An upright wall in the welded steel chassis of a warehouse robot. It holds the inner end of a pivot pin on which a wheel drive swings. Heights z are from the ground, y is forward from the wheel axle.

1. Pivot: 25 mm pin at y 210, z 95; about 3 kN on this wall. The hole must line up with one in a parallel wall 101 mm away.
2. The drive's 90 mm round body passes through at y 0, z 100 and swings 7 mm up and down. It is lowered in from above.
3. A bolt-on strap then bridges the gap, with M6 screws at y ±66, z 137, 150 and 163. Its ledge overhangs at z 182.
4. Floor plate: z 20 to 25, slotted to suit; nothing may stand below it.
5. Cross walls, with their tops at z 125, meet it at y ±300.
6. 600 a year.

The wall is a flat profile with many holes and one precise one, so it is laser-cut from 5 mm S355. The pivot hole is reamed to 25 mm only after welding, in line with the opposite wall, because weld shrinkage would spoil a finished hole. At 3 kN the pin presses on it with 3,000 / (25 × 5) = 24 MPa.

The opening is 100 mm wide and runs out through the top, so the drive can be lowered in. Its round foot lies at z 43, 57 mm below the axle: 45 for the body, 7 for the swing and 5 to spare. Towers up to z 178 on both sides carry the strap's six tapped holes and stay 4 mm under its ledge. Towards the ends the top falls to z 125, level with the cross walls.

Four 30 mm tabs locate the wall in the floor. They reach 4.5 mm into the 5 mm plate, so none stands out below. A 100 × 36 mm slot lies in the rear half.

The model, in CadQuery:

```python
"""Inner wall, drawn flat: x here is the brief's y, y here is the brief's z, and the thickness runs along z."""

import cadquery as cq

CLEARANCE = 20
FLOOR_T = 5
WALL_T = 5
FLOOR_Z = CLEARANCE + FLOOR_T
BULKHEAD_Y = 300
WALL_TOP = 125
TOWER_TOP = 178
TAB_W = 30
TAB_H = 4.5
INNER_TABS = (-265, -110, 110, 265)
NOTCH_W = 100
STRAP_SCREWS = [(y, z) for y in (-66, 66) for z in (137, 150, 163)]
WHEEL_D = 200
AXLE_Z = WHEEL_D / 2
PIVOT_Y = 210
PIVOT_Z = 95
PIN_D = 25
NOTCH_BOTTOM = AXLE_Z - (NOTCH_W + 14) / 2
NOTCH_ARC_Z = NOTCH_BOTTOM + NOTCH_W / 2


def tabs(places):
    return (
        cq.Workplane("XY")
        .pushPoints([(u, FLOOR_Z) for u in places])
        .rect(TAB_W, 2 * TAB_H)
        .extrude(WALL_T)
    )


rear = [(-NOTCH_W / 2, NOTCH_ARC_Z), (-NOTCH_W / 2, TOWER_TOP), (-90, TOWER_TOP), (-160, WALL_TOP), (-BULKHEAD_Y, WALL_TOP), (-BULKHEAD_Y, FLOOR_Z)]
front = [(BULKHEAD_Y, FLOOR_Z), (BULKHEAD_Y, WALL_TOP), (90, TOWER_TOP), (NOTCH_W / 2, TOWER_TOP), (NOTCH_W / 2, NOTCH_ARC_Z)]
wall = (
    cq.Workplane("XY")
    .polyline(rear + front)
    .threePointArc((0, NOTCH_BOTTOM), rear[0])      # the reducer swings here
    .close()
    .pushPoints([(-225, 85)])
    .slot2D(100, 36)
    .pushPoints([(PIVOT_Y, PIVOT_Z)])
    .circle(PIN_D / 2)
    .pushPoints(STRAP_SCREWS)
    .circle(6 / 2)
    .extrude(WALL_T)
    .union(tabs(INNER_TABS))
)

result = wall
```
